We need the upper body of a pocket quadcopter: faceted, titanium grey, 100,000 a year. Sizes in mm, heights from the ground, origin at the centre, nose toward -y.

- Lower body: meets you at 15.5, and seats your posts at 12.9 in the pivots, each with a 1.4 x 5 screw from below.
- Camera box, under the lower body: its two 1.4 x 8 screws, heads seated at 9.7, come up through the lower body and the main board into you.
- Four arms turn about (±17, ±17) on drums 9.4 across, bored 4.2, tops at 18.6, with 0.2 end float. Their 5-wide beams open on the diagonals and fold 118° anticlockwise.
- Main board: top at 14.5, 1.6 holes at (±12.9, ±6.5). At its tail a USB socket, 7.5 wide and 2.45 high; on its -x edge a slide switch.
- Video board: 19.6 x 19, from 18 to 18.8, holes at (7.6, 7.4) and (-7.6, -7). It sheds 0.7 W.
- Camera: 5 square, barrel 3.8, axis at 15.5, front at y = -17.2.
- Silver accents over the pivots: 8.5 across, with a 1.94 x 1.4 spigot.

A rotor, 16 from its pivot, may be pushed with 20 N sideways or upward.

Almost everything hangs from this shell, so I make it the part that the rest is built into, upside down. It is injection moulded in ABS with 1 mm walls and then painted. The cavity forms the facets, and the core forms all that hangs inside.

Each corner has a cap with its underside at 18.8 mm, which gives the 0.2 mm of float, and a 4 mm post that reaches down through the drum. The post is cored for a screw from below. An upward push on a rotor tips the drum against the cap. Collars beside the drums end at the beams' flanks and share the sideways load with the lower body.

Two bosses take screws through the main board, and two 1.4 mm pins locate it. Two more bosses carry the video board. Its heat leaves mostly through the walls. Four slots, about 1.9 x 1.2 mm, in the tail's upright wall let out warm air, but at rest they carry only some 0.03 W of the 0.7 W (9 mm² at 0.1 m/s and 30 K), so the board's temperature on the ground has still to be measured. The lens opening is split at the seam, so this half needs no slide. Each accent gets a cup 1 mm deep.

The part in CadQuery (millimetres):

```python
"""Top shell."""

import math
import cadquery as cq

PIVOT = 17                                               # the four folding axes stand on a square of twice this
FOLD = 118                                               # every arm folds anticlockwise, to the next side of the body
CORNERS = [cq.Location((0, 0, 0), (0, 0, 1), 90 * k) * cq.Location((PIVOT, PIVOT, 0), (0, 0, 1), 45) for k in range(4)]   # origin on the pivot, +x along the open arm
WALL = 1
DRAFT = 1
FINE_DRAFT = 0.7
PLAY = 0.1                                               # a side, between mouldings
FLOOR_Z = 10.7
SEAM_Z = 15.5
LEDGE_Z = SEAM_Z + WALL
CAP_Z = 18.8
RIM_Z = 20.7
WAIST = 13.8
FLANK, FLANK_Y = 16.1, 7.5
NOSE = 16.3
TAIL, TAIL_WAIST, TAIL_X = 16.3, 15.5, 6.2
LUG_X = 15.2
LUG_Y0 = 1.6
LUG_Y1 = 4.6
APEX = (0, 0, 25)
VALLEY = (8.6, 0, 23)
KNEE = (9, 9, 23.3)
SHOULDER = (11.8, 7.1)
NECK = (13, 13, 20.8)
EAVE = (12.5, 0, 18.1)
EAVE_X, EAVE_Y = 15.9, 8.5
STEP, STEP_END, STEP_FOOT = (9.2, 0), (13.2, 8), 10.2    # the tail's step down to its deck
DECK_Z, DECK_END = 20.6, 14.6
TAIL_RIB_H = 2
VENT_X, VENT_W, VENT_Z = (1.5, 4.5), 2.2, DECK_Z - WALL  # slots in the tail's upright wall, under its deck and behind the Wi-Fi board
HOOD = [(0, -11.2), (4.1, -13.4), (4, -15), (2.8, -15.9)]
HOOD_Z = 19
LENS_RING_D = 6
LENS_RING_Y = -17.4                                      # proud of the lens: a folded pod that is pushed further lands on it
CAP_D, CUP_D = 10.5, 8.7
CUP_Z = 19.7
COLLAR_D, COLLAR_Z = 11.6, 19
SKIRT_D = 12.6
SPIGOT_D, SPIGOT_L = 2, 1.4
SEAT_Z = CUP_Z - SPIGOT_L - 0.2
POST_D, POST_Z = 4, 12.9
DRUM_D = 9.4
ARM_W = 5
BARREL_D, LENS_Y = 3.8, -17.2
CAMERA_W, CAMERA_Y0, CAMERA_Y1 = 5, -14.6, -11.6
PILOT_D = 1.1
BOSS_D = 3
PIN_D, PIN_L, PIN_POST_D = 1.4, 1.8, 2.4
BOX_SCREW_L = 8
WIFI_SCREW_L = 4
MOUNT_X, MOUNT_Y = 12.9, 6.5
SCREWED = [(MOUNT_X, -MOUNT_Y), (-MOUNT_X, MOUNT_Y)]     # box, lower shell and flight board are screwed to the top shell here
PINNED = [(MOUNT_X, MOUNT_Y), (-MOUNT_X, -MOUNT_Y)]      # and located here
WIFI_MOUNTS = [(7.6, 7.4), (-7.6, -7)]
BOARD_T = 0.8
FLIGHT_Z, WIFI_Z = 13.7, 18
FLIGHT_TOP = FLIGHT_Z + BOARD_T
SWITCH_AT = (-11, 0)
SWITCH_CASE = (2.6, 6.7, 1.4)
SWITCH_CASE_X = -0.3
SOCKET_W = 7.5
SOCKET_H = 2.45


def lean(height, angle=DRAFT):
    """How far a drafted wall draws in over that height."""
    return height * math.tan(math.radians(angle))


def polar(r, angle):
    return r * math.cos(math.radians(angle)), r * math.sin(math.radians(angle))


def both_sides(half):
    """An outline that is symmetric about the y axis, from its right half."""
    return half + [(-x, y) for x, y in reversed(half) if x]


def outline(points):
    """The corners of a polygon, anticlockwise."""
    area = sum(a[0] * b[1] - b[0] * a[1] for a, b in zip(points, points[1:] + points[:1]))
    return points if area > 0 else points[::-1]


def rectangle(x0, x1, y0, y1):
    return outline([(x0, y0), (x1, y0), (x1, y1), (x0, y1)])


def drafted(points, z0, z1, angle=DRAFT):
    """The outline at z0, drawn up to z1; it narrows on the way, or widens if the angle is negative."""
    bottom = [cq.Vector(x, y, z0) for x, y in points]
    top = []
    for i, corner in enumerate(bottom):
        u = (corner - bottom[i - 1]).normalized()
        v = (bottom[(i + 1) % len(bottom)] - corner).normalized()
        inward = cq.Vector(0, 0, 1).cross(u + v) * (lean(z1 - z0, angle) / (1 + u.dot(v)))
        top.append(corner + inward + cq.Vector(0, 0, z1 - z0))
    sides = [[bottom[i - 1], bottom[i], top[i], top[i - 1]] for i in range(len(bottom))]
    faces = [cq.Face.makeFromWires(cq.Wire.makePolygon(ring, close=True)) for ring in [bottom, top] + sides]
    return cq.Workplane(obj=cq.Solid.makeSolid(cq.Shell.makeShell(faces)))


def turned(profile):
    """A solid of revolution about z, from (radius, height) points."""
    return cq.Workplane("XZ").polyline(profile).close().revolve(360, (0, 0, 0), (0, 1, 0))


def peg(d, z0, z1, angle=FINE_DRAFT):
    """A round boss or core pin, d across at its root z0, with draft toward z1."""
    return turned([(0, z0), (d / 2, z0), (d / 2 - lean(abs(z1 - z0), angle), z1), (0, z1)])


def pilot(z0, z1):
    """The cored hole for a screw that comes from below, with its lead-in."""
    r, taper = PILOT_D / 2, lean(z1 - z0, FINE_DRAFT) / 2
    return turned([(0, z0), (r + 0.2, z0), (r + taper, z0 + 0.3), (r - taper, z1), (0, z1)])


def locating_pin(z, length):
    """It stands on z with a lead-in at its end, and hangs if the length is negative."""
    r = PIN_D / 2
    return turned([(0, z), (r, z), (r, z + length - math.copysign(0.3, length)), (r - 0.3, z + length), (0, z + length)])


def at_corners(body):
    """A copy of the body on each of the four pivots."""
    return cq.Workplane(obj=cq.Compound.makeCompound([body.val().moved(corner) for corner in CORNERS]))


def plan():
    """The body's outline at the seam, without its corner bosses."""
    return outline(both_sides([(FLANK, -NOSE), (FLANK, -FLANK_Y), (WAIST, 0), (FLANK, FLANK_Y), (FLANK, TAIL), (TAIL_X, TAIL), (0, TAIL_WAIST)]))


def arm_sweep():
    """The plan of the room that an arm sweeps, between its open and its folded flank."""
    half, reach = ARM_W / 2, SKIRT_D / 2 + 0.6
    side, end = polar(half, FOLD + 90), polar(reach, FOLD)
    return outline([(0, -half), (reach, -half), polar(1.5 * reach, FOLD / 3), polar(1.5 * reach, 2 * FOLD / 3), (side[0] + end[0], side[1] + end[1]), side])


def on_roof(x, y):
    """The point of the top facet above x, y."""
    apex = cq.Vector(APEX)
    n = (cq.Vector(VALLEY) - apex).cross(cq.Vector(KNEE) - apex)
    return x, y, APEX[2] - (n.x * x + n.y * y) / n.z


def facet(a, b, c):
    """The plane through three points, facing out of the body."""
    a, b, c = cq.Vector(a), cq.Vector(b), cq.Vector(c)
    n = (b - a).cross(c - a)
    return cq.Plane(a, normal=n if n.dot(a - cq.Vector(0, 0, SEAM_Z)) > 0 else n * -1)


def upright(a, b):
    """A drafted wall on the line a to b at the seam."""
    return facet((*a, SEAM_Z), (*b, SEAM_Z), (a[0] - lean(1, 2 * DRAFT), a[1], SEAM_Z + 1))


def quarter(planes, inset):
    """The quarter of the dome that faces +x, bounded by those facets."""
    body = drafted(outline([(0, 0), (PIVOT, 0), (PIVOT, PIVOT)]), SEAM_Z - inset, APEX[2] + 1, 0)
    for plane in planes:
        body = body.cut(cq.Workplane(plane).workplane(offset=-inset).rect(200, 200).extrude(100))
    return body.mirror("XZ", union=True)


def dome(inset=0):
    """The faceted X of the top shell; with an inset, the room under it."""
    shoulder = on_roof(*SHOULDER)
    roof, neck = facet(APEX, VALLEY, KNEE), facet(KNEE, shoulder, NECK)
    corner_wall = upright((EAVE_X, EAVE_Y), (EAVE_X, PIVOT))
    side = quarter([roof, neck, facet(VALLEY, shoulder, EAVE), upright(EAVE[:2], (EAVE_X, EAVE_Y)), corner_wall], inset)
    tail = quarter([roof, neck, facet(on_roof(*STEP), on_roof(*STEP_END), (STEP_FOOT, 0, DECK_Z)), corner_wall], inset)
    deck = quarter([neck, cq.Plane((0, 0, DECK_Z)), upright((DECK_END, 0), (DECK_END, PIVOT))], inset)
    body = side
    for part, angle in [(side, 270), (side, 180), (tail, 90), (deck, 90)]:
        body = body.union(part.rotate((0, 0, 0), (0, 0, 1), angle))
    return body


def switch_guards(z0, z1):
    return [drafted(rectangle(-LUG_X, -WAIST + 0.4, *sorted((s * LUG_Y0, s * LUG_Y1))), z0, z1, 2 * DRAFT) for s in (1, -1)]


def lens_ring():
    """The upper half of the ring round the lens."""
    return (
        cq.Workplane("XZ", origin=(0, LENS_RING_Y, SEAM_Z))
        .circle(LENS_RING_D / 2)
        .extrude(LENS_RING_Y + NOSE - 0.6)
        .faces("<Y").edges().chamfer(0.3)
        .cut(cq.Workplane("XY", origin=(0, 0, SEAM_Z)).rect(50, 50).extrude(-10))
    )


def lens_bore():
    return cq.Workplane("XZ", origin=(0, LENS_Y - 1, SEAM_Z)).circle(BARREL_D / 2 + PLAY).extrude(-(CAMERA_Y0 - LENS_Y + 1.5))


def socket_notch():
    return rectangle(-SOCKET_W / 2 - 0.5, SOCKET_W / 2 + 0.5, DECK_END - 2, TAIL + 1)


def top_shell_openings():
    """The camera's pocket, the vents, the notch for the charging socket, and room for the switch and its knob."""
    half, switch_x = CAMERA_W / 2 + 2 * PLAY, SWITCH_AT[0] + SWITCH_CASE_X
    return [
        drafted(rectangle(-half, half, CAMERA_Y0 - PLAY, CAMERA_Y1 + 1.6), SEAM_Z - 1, SEAM_Z + CAMERA_W / 2),
        lens_bore(),
        *[drafted(rectangle(s * x - VENT_W / 2, s * x + VENT_W / 2, DECK_END - 2, DECK_END + 0.1), SEAM_Z - 1, VENT_Z, 2 * DRAFT) for x in VENT_X for s in (1, -1)],
        drafted(socket_notch(), SEAM_Z - 1, FLIGHT_TOP + SOCKET_H + 0.5, 3 * DRAFT),
        drafted(rectangle(switch_x - SWITCH_CASE[0] / 2 - 0.3, switch_x + 1, -SWITCH_CASE[1] / 2 - 0.4, SWITCH_CASE[1] / 2 + 0.4), SEAM_Z - 1, FLIGHT_TOP + SWITCH_CASE[2] + 0.3),
        drafted(rectangle(-LUG_X - 1, -EAVE[0] - 0.2, -LUG_Y0 - 0.05, LUG_Y0 + 0.05), SEAM_Z - 1, LEDGE_Z + 0.5, 0),
    ]


# ledge, dome, collars round the drums, camera hood
shell = drafted(plan(), SEAM_Z, LEDGE_Z)
for guard in switch_guards(SEAM_Z, LEDGE_Z):
    shell = shell.union(guard)
shell = shell.union(dome())
collar = turned([(0, SEAM_Z), (SKIRT_D / 2, SEAM_Z), (SKIRT_D / 2 - 0.02, LEDGE_Z - 0.2), (SKIRT_D / 2 - 0.2, LEDGE_Z), (COLLAR_D / 2, LEDGE_Z),
                 (COLLAR_D / 2 - lean(COLLAR_Z - LEDGE_Z, 2 * DRAFT), COLLAR_Z), (CAP_D / 2 - 0.2, COLLAR_Z + 0.7), (0, COLLAR_Z + 0.7)])
shell = shell.union(at_corners(collar))
shell = shell.union(drafted(outline(both_sides(HOOD)), SEAM_Z, HOOD_Z, 2 * DRAFT))
shell = shell.union(lens_ring())
for s in (1, -1):
    shell = shell.union(drafted(rectangle(s * TAIL_X - WALL / 2, s * TAIL_X + WALL / 2, DECK_END - 0.5, TAIL - 0.3), SEAM_Z, LEDGE_Z + TAIL_RIB_H, 2 * DRAFT))
arch = outline(both_sides([(TAIL_X, DECK_END - 0.5), (TAIL_X, TAIL), (0, TAIL_WAIST)]))
shell = shell.union(drafted(arch, SEAM_Z, LEDGE_Z + TAIL_RIB_H - 0.1, 2 * DRAFT))   # the ledge arches over the charging socket

# hollow it, and open each corner for its arm: the collar's ends share the stops' load with the lower body
shell = shell.cut(dome(WALL))
shell = shell.cut(at_corners(drafted(arm_sweep(), SEAM_Z - 1, RIM_Z, 0)))
shell = shell.cut(at_corners(peg(DRUM_D + 4 * PLAY, SEAM_Z - 1, CUP_Z + 1)))

# caps with their cups and posts
cap = (
    turned([(0, POST_Z), (POST_D / 2 - 0.35, POST_Z), (POST_D / 2 - lean(CAP_Z - POST_Z - 0.3, FINE_DRAFT), POST_Z + 0.3), (POST_D / 2, CAP_Z), (CAP_D / 2, CAP_Z),
            (CAP_D / 2 - lean(RIM_Z - CAP_Z), RIM_Z), (CUP_D / 2 + lean(RIM_Z - CUP_Z, 2 * DRAFT), RIM_Z), (CUP_D / 2, CUP_Z), (0, CUP_Z)])
    .edges(">Z").fillet(0.25)
    .cut(pilot(POST_Z, SEAT_Z))
    .cut(peg(SPIGOT_D, CUP_Z, SEAT_Z, 0))
)
shell = shell.union(at_corners(cap))

# posts that clamp the flight board, bosses for the Wi-Fi board
half_dome = dome(WALL / 2)
room = half_dome.union(drafted(plan(), FLOOR_Z, SEAM_Z, 0))
for x, y in SCREWED + PINNED:
    post = peg(BOSS_D if (x, y) in SCREWED else PIN_POST_D, FLIGHT_TOP, APEX[2], -FINE_DRAFT).translate((x, y, 0))
    rib = (
        drafted(rectangle(*sorted((x, math.copysign(FLANK, x))), y - WALL / 2, y + WALL / 2), SEAM_Z, APEX[2], -FINE_DRAFT)
        .intersect(half_dome)
        .intersect(drafted(plan(), SEAM_Z, APEX[2], 0))
    )
    shell = shell.union(post.intersect(room).union(rib))
for x, y in WIFI_MOUNTS:
    shell = shell.union(peg(BOSS_D, WIFI_Z + BOARD_T, APEX[2], -FINE_DRAFT).translate((x, y, 0)).intersect(room))
for x, y in PINNED:
    shell = shell.union(locating_pin(FLIGHT_TOP, -PIN_L).translate((x, y, 0)))
for x, y in SCREWED:
    shell = shell.cut(pilot(FLIGHT_TOP, FLOOR_Z - WALL + BOX_SCREW_L + 0.8).translate((x, y, 0)))
for x, y in WIFI_MOUNTS:
    shell = shell.cut(pilot(WIFI_Z + BOARD_T, WIFI_Z + WIFI_SCREW_L + 0.5).translate((x, y, 0)))
for opening in top_shell_openings():
    shell = shell.cut(opening)

result = shell
```
